- Closes the outer end of a bearing bore in a robot's wall against carton dust.
- Datum: the wall's outer face, z outward.
- Bore: 52 mm. The bearing's outer ring ends at z = -3 and must keep some freedom to slide outward.
- The shaft turns inside: its tip reaches z = 0.5, and a circlip behind it sweeps 35 mm diameter.
- Four M5 threads in the wall on a 64 mm circle, at 45° to the horizontal.
- The wall's boss is 92 mm in diameter; stay inside it.
- No working load: the bearing's radial force goes into the wall.
- 80 a year.

With no load to carry, the cap only has to centre itself, cover the bore and stay clear of what moves. It is turned from 6061 bar, 76 mm in diameter and 6 mm thick, drilled in a jig and anodised.

A 51.9 mm spigot enters the bore by 2 mm and centres the cap. It stops 1 mm short of the bearing, so the outer ring can slide but cannot leave its seat.

Inside, a 44 mm recess reaches z = 2.5. That leaves 2 mm in front of the shaft's tip and 4.5 mm around the circlip, with a 3.5 mm floor. Four 5.5 mm holes on the 64 mm circle take M5 screws, with 3.25 mm of metal outside each hole.

CAD program (CadQuery, mm):

```python
"""Bearing cap."""

import cadquery as cq

CLEARANCE = {5: 5.5, 6: 6.6, 8: 9}
LEAD_IN = 0.5
REAR_BEARING = (25, 52, 15, 33.6)
CAP, CAP_T, CAP_CIRCLE, CAP_SPIGOT, CAP_ROOM, CAP_FLOOR = 76, 6, 64, 2, 44, 2.5

pilot = REAR_BEARING[1] - 0.1

flange = cq.Workplane("XY").circle(CAP / 2).extrude(CAP_T).faces(">Z").edges().chamfer(1)
spigot = cq.Workplane("XY").circle(pilot / 2).extrude(-CAP_SPIGOT).faces("<Z").edges().chamfer(LEAD_IN)
room = (
    cq.Workplane("XY", origin=(0, 0, -CAP_SPIGOT))
    .circle(CAP_ROOM / 2)
    .extrude(CAP_SPIGOT + CAP_FLOOR)
)

cap = (
    flange.union(spigot)
    .cut(room)
    .faces(">Z")
    .workplane(origin=(0, 0, CAP_T))
    .polarArray(CAP_CIRCLE / 2, 45, 360, 4)
    .hole(CLEARANCE[5])
)

result = cap
```
